We need the upright pin on which a front wheel's knuckle swings, up to 23° each way; forty a year, two per axle. Measure from the underside of the fork that holds it. The fork's blind bore is Ø12 H7 and 51 mm deep, under a 2 mm roof with a Ø8 opening. The cheeks' inner faces lie at 8.5 and 44.5. A circlip closes the bore from below, its upper face at 2.2. An M4 set screw presses on the pin's side at 48.75.

The knuckle turns on two PTFE-lined bushes of 12 mm bore, their pressed lengths centred at 13.6 and 39.4. The worst load on a bush is about 620 N sideways: 360 from the stalled drive and 256 from a knock at the wheel. Floors are dusty and sometimes cold. A fitter has to get the pin out again with a hammer, from above.

PTFE-lined bushes last only on a hard, smooth pin, and nothing will keep this one oiled against rust. Stainless 420 can be turned soft, hardened and then ground, so it answers both.

The pin is Ø11.97, to slip into the bore and run in the bushes. It is 48.6 mm long, which leaves 0.2 mm between roof and circlip.

For removal it is hollow. A Ø8 bore runs 20 mm down from the top, in line with the opening in the roof, and steps to Ø6 for the rest. A punch is guided by the wide part and strikes the step.

The bore costs little strength. 620 N at 8.4 mm from the middle of the upper cheek's seat is 5.2 N m. On a 12/8 tube (136 mm³) that makes 38 MPa.

CAD program (build123d, mm):

```python
"""Kingpin, upright. z = 0 is its lower end, 2.4 mm above the fork's underside when its top touches the roof."""

from build123d import *

LEAD = 0.4  # lead-in chamfer
RUN = 0.03  # comes off a pin that runs in a bush or slips into a bore
FORK_H = 53
KINGPIN_D, KINGPIN_BORE, KINGPIN_BORE_L = 12, 8, 20  # a tube, so that the fork's hole stays open
KINGPIN_DRIFT_D = 6  # the rest of the bore: a punch on this step drives the pin out
KINGPIN_ROOF, KINGPIN_FLOAT = 2, 0.2  # of the upper cheek, over the pin's end; between pin and circlip
CLIP_EDGE = 1.2
CLIP_T = 1
KINGPIN_DEPTH = FORK_H - KINGPIN_ROOF  # of its bore, from the fork's underside
KINGPIN_L = KINGPIN_DEPTH - CLIP_EDGE - CLIP_T - KINGPIN_FLOAT
UP = (Align.CENTER, Align.CENTER, Align.MIN)
DOWN = (Align.CENTER, Align.CENTER, Align.MAX)


def bore(d, depth, lead=LEAD):
    Cylinder(d / 2, depth, align=DOWN, mode=Mode.SUBTRACT)
    if lead:
        Cone(d / 2, d / 2 + lead, lead, align=DOWN, mode=Mode.SUBTRACT)


with BuildPart() as pin:
    Cylinder((KINGPIN_D - RUN) / 2, KINGPIN_L, align=UP)
    chamfer(pin.edges().filter_by(GeomType.CIRCLE), LEAD)
    with Locations((0, 0, KINGPIN_L)):
        bore(KINGPIN_BORE, KINGPIN_BORE_L, 0)
        bore(KINGPIN_DRIFT_D, KINGPIN_L, 0)

result = pin.part
```
